This part is the floor of a mains-powered mini hi-fi and carries everything else. Datum: middle of the back at table level; x to the left seen from the front, y forward, z up (mm).

- Transformer, 1.5 kg, foot 68 x 76: M4 screws at x -65 and -9, y 90 and 154. The packed product is dropped 600 mm.
- Heat sink: screws from below at x -30 and 42, y 70. Air rises between its fins (12 pitch, centred on x 6, y 41 to 71).
- Board support: screw at (-68, 46).
- Upright main board, inner face x 85, lower edge z 22: screws at y 44 and 141, z 27.
- Back panel, seats at y 5: screws at x ±40, z 18.5.
- Side panels, seats at x ±95: screws at y 175, z 21.
- Front panel, under z 9: screws at x 0 and ±65, y 224. Its side tabs have windows at y 203.7 to 211, z 19 to 25.
- Rear feet, 6 thick, at (±74, 24).
- Screws are 2.9 tapping unless named. Openings 4.5 wide at most.
- 100,000 a year.

A warm 1.5 kg transformer and a drop call for metal. I use 1 mm galvanised DX51D, which needs no paint, from a progressive die that the volume pays for.

The floor lies at z 9 to 10. Three beads, 3 mm deep and 160 mm long, stiffen it across its width under and beside the transformer. Dimples of the same depth bring the sheet down to the rear feet.

The side walls stand at x ±95 to meet the side panels. On the left the wall is cut low, and two ears step in to x 85 to hold the main board. A ledge between them stiffens the low edge.

Tapping screws get little hold in 1 mm, so their pilot holes are drawn into collars 0.9 mm high. Small round bumps on the walls click into the front panel's windows and locate it before its screws go in.

Air enters by 44 slots of 3 x 16 mm, seven of them under the fin gaps. Four slots at the floor's edges start at x ±91 and are 4 mm wide; from x ±90 they would be 5 mm and miss the 4.5 mm limit. Beside the mains cord, between x -83 and -62, the floor's rear edge lies at y 6.5, which leaves a gap of 4 mm to the back panel's inner face at y 2.5. With the edge at y 8 the gap would be 5.5 mm and miss the limit too.

The model, in CadQuery:

```python
"""Chassis."""

import cadquery as cq

HALF = 100
BASE = 6
WALL = 2.5
FRAME = HALF - 2 * WALL
CLEAR = 3.4
PILOT = 2.3
COLLAR = 0.9
SIDE_SCREWS = [(30, 21), (175, 21), (30, 295), (175, 295)]  # the lower rear hole stays empty
TRAY_SCREWS = [(-40, 18.5), (40, 18.5)]
SHEET, BEND_R, TRAY_Z, TRAY_REAR, TRAY_FRONT, TRAY_LIP, LIP_HALF = 1, 1, 9, 8, 213, 232, 84
FLOOR = TRAY_Z + SHEET
TRAY_WALL_Z, TRAY_RELIEF_Z, LEDGE_Z, LEDGE_X, EAR_Z = 30, 17.5, 21, 88, 32
HIGH_WALLS, LEDGE, EARS = [(TRAY_REAR, 36, 34), (158, TRAY_FRONT, TRAY_WALL_Z)], (52, 133), [(38, 50), (135, 156)]
REAR_WALL, REAR_WALL_Z = (-61, 84), 28
CLAW, CLAW_D, CLAW_H = (206, 22), 4, 0.6
REAR_FEET = [(-74, 24), (74, 24)]
DIMPLE = (20, 14)
FRONT_SCREWS = [(-65, 224), (0, 224), (65, 224)]
TRAY_SLOT = (3, 16)
TRAY_VENTS = [(x, y) for y in (95, 149.5) for x in range(8, 73, 8)] + [(x, 190) for x in range(-72, 73, 8)]
BEADS = [((0, y), (160, wide)) for y, wide in [(79, 5), (122, 26), (170, 12)]]
EMBOSSES = [(at, DIMPLE) for at in REAR_FEET] + BEADS
EDGE_SLOTS, EDGE_SLOT_X, EDGE_SLOT_Z = [(39, 53), (136, 150)], 91, 11.5
CORD_EDGE, CORD_EDGE_Y = (-83, -62), 6.5  # the floor reaches further back beside the mains cord
CORE_X = -37
CORE_Y = 122
CORE_CLEAR = 4.5
CORE_SCREWS = [(CORE_X + a * 28, CORE_Y + b * 32) for a in (-1, 1) for b in (-1, 1)]
SINK_X = 6
SINK_Y = 75
SINK_BASE = 4
FINS = 8
FIN_PITCH = 12
FIN_LONG = 30
SINK_VENTS = [(SINK_X + (k - FINS / 2) * FIN_PITCH, SINK_Y - SINK_BASE - FIN_LONG / 2) for k in range(1, FINS)]  # in the tray, under the gaps between the fins
SINK_PORTS = [(SINK_VENTS[k][0], SINK_Y - SINK_BASE - 1) for k in (0, -1)]
SUPPORT_SCREW = (-68, 46)
MAIN_X, MAIN_SCREWS = 85, [(44, 27), (141, 27)]


def level(axis, at):
    if axis == "x":
        return cq.Workplane("YZ", origin=(at, 0, 0))
    if axis == "y":
        return cq.Workplane("XZ", origin=(0, at, 0))
    return cq.Workplane("XY", origin=(0, 0, at))


def block(x0, x1, y0, y1, z0, z1):
    return cq.Workplane(origin=(x0, y0, z0)).box(x1 - x0, y1 - y0, z1 - z0, centered=False)


def rounds(axis, start, end, d, places):
    length = start - end if axis == "y" else end - start  # the XZ plane looks towards -y
    return level(axis, start).pushPoints(places).circle(d / 2).extrude(length)


def collars(part, axis, face, way, places):
    tip = face + way * COLLAR
    part = part.union(rounds(axis, face, tip, PILOT + SHEET, places))
    return part.cut(rounds(axis, face - way * SHEET, tip, PILOT, places))


outer_r = BEND_R + SHEET
inside = FRAME - SHEET
bend_x = FRAME - outer_r
bend_z = TRAY_Z + outer_r
fold_z = LEDGE_Z - outer_r
back = 2 * WALL

# floor and side walls
tray = (
    level("y", TRAY_REAR)
    .moveTo(-FRAME, TRAY_WALL_Z)
    .lineTo(-FRAME, bend_z)
    .tangentArcPoint((outer_r, -outer_r))
    .lineTo(bend_x, TRAY_Z)
    .tangentArcPoint((outer_r, outer_r))
    .lineTo(FRAME, TRAY_RELIEF_Z)
    .lineTo(inside, TRAY_RELIEF_Z)
    .lineTo(inside, bend_z)
    .tangentArcPoint((-BEND_R, -BEND_R))
    .lineTo(-bend_x, FLOOR)
    .tangentArcPoint((-BEND_R, BEND_R))
    .lineTo(-inside, TRAY_WALL_Z)
    .close()
    .extrude(TRAY_REAR - TRAY_FRONT)
)

# rear wall
tray = tray.union(
    level("x", REAR_WALL[0])
    .moveTo(TRAY_REAR, TRAY_Z)
    .lineTo(back + outer_r, TRAY_Z)
    .tangentArcPoint((-outer_r, outer_r))
    .lineTo(back, REAR_WALL_Z)
    .lineTo(back + SHEET, REAR_WALL_Z)
    .lineTo(back + SHEET, bend_z)
    .tangentArcPoint((BEND_R, -BEND_R))
    .lineTo(TRAY_REAR, FLOOR)
    .close()
    .extrude(REAR_WALL[1] - REAR_WALL[0])
)

# ledge
tray = tray.union(
    level("y", LEDGE[0])
    .moveTo(FRAME, TRAY_RELIEF_Z)
    .lineTo(FRAME, fold_z)
    .tangentArcPoint((-outer_r, outer_r))
    .lineTo(LEDGE_X, LEDGE_Z)
    .lineTo(LEDGE_X, LEDGE_Z - SHEET)
    .lineTo(bend_x, LEDGE_Z - SHEET)
    .tangentArcPoint((BEND_R, -BEND_R))
    .lineTo(inside, TRAY_RELIEF_Z)
    .close()
    .extrude(LEDGE[0] - LEDGE[1])
)

# ears
for y0, y1 in EARS:
    tray = tray.union(
        level("y", y0)
        .moveTo(FRAME, TRAY_RELIEF_Z)
        .lineTo(FRAME, fold_z)
        .tangentArcPoint((-outer_r, outer_r))
        .lineTo(MAIN_X + BEND_R, LEDGE_Z)
        .tangentArcPoint((-BEND_R, BEND_R))
        .lineTo(MAIN_X, EAR_Z)
        .lineTo(MAIN_X - SHEET, EAR_Z)
        .lineTo(MAIN_X - SHEET, LEDGE_Z + BEND_R)
        .tangentArcPoint((outer_r, -outer_r))
        .lineTo(bend_x, LEDGE_Z - SHEET)
        .tangentArcPoint((BEND_R, -BEND_R))
        .lineTo(inside, TRAY_RELIEF_Z)
        .close()
        .extrude(y0 - y1)
    )

for y0, y1, high in HIGH_WALLS:
    tray = tray.union(block(inside, FRAME, y0, y1, TRAY_RELIEF_Z, high))
tray = tray.union(block(-LIP_HALF, LIP_HALF, TRAY_FRONT, TRAY_LIP, TRAY_Z, FLOOR))
tray = tray.union(block(*CORD_EDGE, CORD_EDGE_Y, TRAY_REAR, TRAY_Z, FLOOR))
for y0, y1 in EDGE_SLOTS:
    slot = block(EDGE_SLOT_X, FRAME, y0, y1, TRAY_Z, EDGE_SLOT_Z)
    tray = tray.cut(slot).cut(slot.mirror("YZ"))

# beads, and dimples for the rear feet
deep = TRAY_Z - BASE
for (x, y), (long, wide) in EMBOSSES:
    outline = cq.Sketch().rect(long + 2 * deep, wide + 2 * deep).vertices().fillet(deep + 2)
    dimple = cq.Workplane(origin=(x, y, TRAY_Z)).placeSketch(outline).extrude(-deep, taper=45)
    tray = tray.union(dimple).cut(dimple.translate((0, 0, SHEET)))

for s in (-1, 1):
    tray = tray.union(rounds("x", s * FRAME, s * (FRAME + CLAW_H), CLAW_D, [CLAW]))
    tray = tray.cut(rounds("x", s * inside, s * (inside + CLAW_H), CLAW_D, [CLAW]))
    tray = collars(tray, "x", s * inside, -s, SIDE_SCREWS[:2])
tray = collars(tray, "x", MAIN_X - SHEET, -1, MAIN_SCREWS)
tray = collars(tray, "y", back + SHEET, 1, TRAY_SCREWS)
tray = collars(tray, "z", FLOOR, 1, FRONT_SCREWS)
tray = tray.cut(rounds("z", TRAY_Z, FLOOR, CORE_CLEAR, CORE_SCREWS))
tray = tray.cut(rounds("z", TRAY_Z, FLOOR, CLEAR, SINK_PORTS + [SUPPORT_SCREW]))
vents = level("z", TRAY_Z).pushPoints(TRAY_VENTS + SINK_VENTS).slot2D(TRAY_SLOT[1], TRAY_SLOT[0], 90).extrude(SHEET)

result = tray.cut(vents)
```
